A drone's rotor arm folds sideways through 135°, and this is the moving half of its hinge. From the centre of the butt face, x outward and z up, a 40 mm carbon tube starts at x = 8. The 10 mm upright pivot stands at (0, 36) in a fork with a 34.2 mm gap, and runs in two bushes, 12 mm outside with 1 mm flanges. A hook 12.7 mm wide swings down from above about a pin at x = -16, z = 32; its face has a 32.5 mm radius, its roof lies at z = 36.8, and it must pull the butt faces together without play. When folded, two 4.5 mm sprung balls press from above and below at (12.7, 42.4). Three leads pass through the middle in a 34 mm clamp. The rotor lifts 245 N at x = 371, and proof is 2.5 times that. Outdoors, in spray; 800 a year.

Lift puts 245 × 0.371 = 91 N m on the pivot, about 225 N m in proof. The lug is 32 mm high, which leaves 0.2 mm in the fork with both flanges. It is 20 mm wide, so only 4 mm of metal surrounds the 12 mm bush bores. I estimate about 400 MPa there in proof, to be confirmed by test. 6061 would yield, so the knuckle is milled from 7075-T6 plate, with the pivot through the plate's thickness, and anodised.

The tube is bonded 48 mm deep in a 40.1 mm bore, backed by two screws. Ahead of it an 8 mm floor with a 34 mm bore takes the lead clamp.

On top stands a tooth from x = 5 to 16, under the hook's roof. An M5 thread through it takes a set screw, run out to meet the hook and remove the play. Shallow 3.5 mm holes in the lug's faces catch the balls when the arm is folded.

CAD program (OpenSCAD, mm):

```openscad
// Knuckle.

$fn = 96;

TUBE_SEAT = 40.1;
SLEEVE_D = 48;
HALF_LONG = 56;
HALF_FLOOR = 8;
HALF_BORE = 34;
HALF_FLAT = 25;
HALF_SCREW = 41;
PIVOT_Y = 36;
LUG = 10;
LUG_R = 6;
FOLD_RANGE = 135;
KNUCKLE_HEAD = 26;
KNUCKLE_H = 32;
BUSH_D = 12;
LATCH_Z = 32;
EAR_OUT = 12;
EAR_TOP = 38;
TOOTH_X = [5, 16];
TOOTH_W = 12;
TOOTH_TOP = 36.5;
DETENT_AT = [-13.5, 4.4];
DETENT_SEAT = 3.5;
DETENT_DEEP = 2;
TUBE_SCREW = 4;
LATCH_SCREW = 5;
MOUTH = 0.6;
eps = 0.01;

// A cylinder along x between these limits.
module rod(d, x) {
    translate([x[0], 0, 0])
        rotate([0, 90, 0])
            cylinder(d = d, h = x[1] - x[0]);
}

// Across the arm (y, z): the sleeve with its two flats, and the head that reaches out toward the pivot.
module half_section(reach = 0) {
    head = reach > 0 ? [[reach, -HALF_FLAT], [reach, HALF_FLAT]] : [[8, -HALF_FLAT]];
    intersection() {
        hull() {
            circle(d = SLEEVE_D);
            polygon(concat([[-8, -HALF_FLAT]], head, [[EAR_OUT, EAR_TOP], [-EAR_OUT, EAR_TOP]]));
        }
        translate([-SLEEVE_D, -SLEEVE_D])
            square([2 * SLEEVE_D, SLEEVE_D + HALF_FLAT]);
    }
}

// A hinge lug from above, rounded at its nose.
module lug_plan(nose, back) {
    hull() {
        for (k = [1, -1])
            translate([nose + LUG_R, PIVOT_Y + k * (LUG - LUG_R)])
                circle(r = LUG_R);
        translate([back - 1, PIVOT_Y - LUG])
            square([1, 2 * LUG]);
    }
}

module half_sleeve(head, reach) {
    rotate([90, 0, 90]) {
        linear_extrude(HALF_LONG) half_section();
        linear_extrude(head) half_section(reach);
    }
}

module tube_bore() {
    rod(HALF_BORE, [-eps, HALF_LONG + eps]);
    rod(TUBE_SEAT, [HALF_FLOOR, HALF_LONG + eps]);
    translate([HALF_LONG - MOUTH, 0, 0])
        rotate([0, 90, 0])
            cylinder(r1 = TUBE_SEAT / 2, r2 = TUBE_SEAT / 2 + MOUTH + eps, h = MOUTH + eps);
}

module tube_screws(x) {
    for (k = [1, -1])
        translate([x, k * (SLEEVE_D / 2 + eps), 0])
            rotate([k * 90, 0, 0])
                cylinder(d = TUBE_SCREW, h = 7 + eps);
}

// The point of the knuckle that lies under the plungers when the arm is folded so far.
module detent(angle) {
    translate([0, PIVOT_Y, 0])
        rotate([0, 0, -angle])
            translate(DETENT_AT)
                children();
}

// A drilled seat down from z = 0, with the point of the drill at its floor.
module detent_seat() {
    r = DETENT_SEAT / 2;
    rotate_extrude()
        polygon([[0, eps], [r, eps], [r, -DETENT_DEEP], [0, -DETENT_DEEP - r / tan(59)]]);
}

module knuckle_holes() {
    tube_screws(HALF_SCREW);
    translate([0, PIVOT_Y, 0])
        cylinder(d = BUSH_D, h = KNUCKLE_H + 2, center = true);
    translate([0, 0, LATCH_Z])
        rod(LATCH_SCREW, [TOOTH_X[0] - 1, TOOTH_X[1] + 1]);
    detent(FOLD_RANGE)
        for (k = [0, 1])
            mirror([0, 0, k])
                translate([0, 0, KNUCKLE_H / 2])
                    detent_seat();
}

module knuckle() {
    difference() {
        union() {
            half_sleeve(KNUCKLE_HEAD, SLEEVE_D / 2);
            translate([0, SLEEVE_D / 2 - eps, -KNUCKLE_H / 2])
                cube([KNUCKLE_HEAD, PIVOT_Y - SLEEVE_D / 2 + eps, KNUCKLE_H]);
            translate([0, 0, -KNUCKLE_H / 2])
                linear_extrude(KNUCKLE_H)
                    lug_plan(-LUG, KNUCKLE_HEAD);
            translate([TOOTH_X[0], -TOOTH_W / 2, HALF_FLAT - eps])
                cube([TOOTH_X[1] - TOOTH_X[0], TOOTH_W, TOOTH_TOP - HALF_FLAT + eps]);
        }
        tube_bore();
        knuckle_holes();
    }
}

knuckle();
```
